A 1.5 kg film camera tilts on a drone between two fixed side pieces. Design one of them. The datum is the tilt pivot; x points ahead, y up.
- It stands on a plate 65 mm below the pivot and bolts to the ends of two bars, M3, at (22, -61) and (62, -61).
- A moving plate turns on its outer face. It has nine 3.2 mm holes on a 19 mm radius, 15 degrees apart, from 75 degrees behind straight down to 45 ahead. M3 screws come through it from outside, at the pivot and at one of these holes.
- The camera must lock every 5 degrees.
- Two 7.9 mm square bars turn with the camera, centred at (-17, 5) and (52, 5) when level. This piece must stop them at 30 degrees down and 50 up.
- Hard landing: 1.5 N m about the pivot on this side.
- Outdoors; 1,000 a year, from a shop that cannot cut carbon.

Locking every 5 degrees with holes 15 degrees apart is a vernier. Three threads at -25, 0 and +25 degrees from straight down do it: for each setting one of them meets a hole.

The piece is a flat plate, routed from 3 mm phenolic laminate. Sheet this thin holds no M3 thread, so the pivot and the three index points are 4.1 mm holes for press nuts with a 4.2 mm shank. In a hard landing the index screw sees 1.5 N m / 19 mm, about 80 N.

The outline has its peak at the pivot, and steeper edges join its two flanks to the base. The flanks slope at 30 degrees in front and 50 behind, set so that the moving bars land flat on them at the ends of the range. The stops therefore need no extra pieces. The base runs from 8 mm behind the pivot to 67.5 mm ahead and covers both bolts. A long window in the broad front part saves mass.

CAD program (OpenSCAD, mm):

```openscad
// Tilt upright. The fixed side plate, about the pivot; the bars that turn with the camera land on its two flanks at the ends of the range.

$fn = 96;

M3_CLEAR = 3.2;
CELL_R = 1.5;
WALL_WINDOW = [24, 11];
TILT_RANGE = [-30, 50];
PIVOT_H = 65;
TILT_T = 3;
INDEX_R = 19;
INDEX_NUTS = [-25, 0, 25];
APEX_R = 6;
CLINCH_HOLE = 4.1;
UPRIGHT_HEEL = -8;
UPRIGHT_WINDOW_AT = [36, -42];
BAR = 7.938;
BAR_END = 5.5;
// ahead of the pivot
BASE_BAR_YS = [22, 62];
TRAY_BAR_YS = [-17, 52];
TRAY_H = 9;
eps = 0.01;

function polar(r, angle) = r * [cos(angle), sin(angle)];

function turned(point, angle) = polar(point[0], angle) + polar(point[1], angle + 90);

module round_outer(radius) {
    offset(r = radius) offset(delta = -radius) children();
}

module round_inner(radius) {
    offset(r = -radius) offset(delta = radius) children();
}

module long_hexagon(half_width, shoulder, tip) {
    round_outer(CELL_R)
        polygon([
            [0, -tip], [half_width, -shoulder], [half_width, shoulder],
            [0, tip], [-half_width, shoulder], [-half_width, -shoulder]
        ]);
}

UPRIGHT_NUTS = [[0, 0], for (a = INDEX_NUTS) polar(INDEX_R, a - 90)];
UPRIGHT_SCREWS = [for (y = BASE_BAR_YS) [y, BAR / 2 - PIVOT_H]];

under = TRAY_H - BAR;
down = TILT_RANGE[0];
up = TILT_RANGE[1];
toe = BASE_BAR_YS[1] + BAR_END;
length = WALL_WINDOW[0];
height = WALL_WINDOW[1];

module face() {
    difference() {
        round_inner(CELL_R) round_outer(CELL_R) union() {
            polygon([
                [UPRIGHT_HEEL, -PIVOT_H],
                [toe, -PIVOT_H],
                [toe, BAR - PIVOT_H],
                turned([TRAY_BAR_YS[1] + BAR_END, under], down),
                turned([1, under], down),
                turned([-1, under], up),
                turned([TRAY_BAR_YS[0] - BAR_END, under], up)
            ]);
            circle(APEX_R);
        }
        translate(UPRIGHT_WINDOW_AT)
            rotate(90)
                long_hexagon(height / 2, (length - height) / 2 + 1, length / 2);
    }
}

module holes(d, places) {
    for (at = places)
        translate([at[0], at[1], -eps])
            cylinder(d = d, h = TILT_T + 2 * eps);
}

module upright() {
    difference() {
        linear_extrude(TILT_T) face();
        holes(CLINCH_HOLE, UPRIGHT_NUTS);
        holes(M3_CLEAR, UPRIGHT_SCREWS);
    }
}

upright();
```
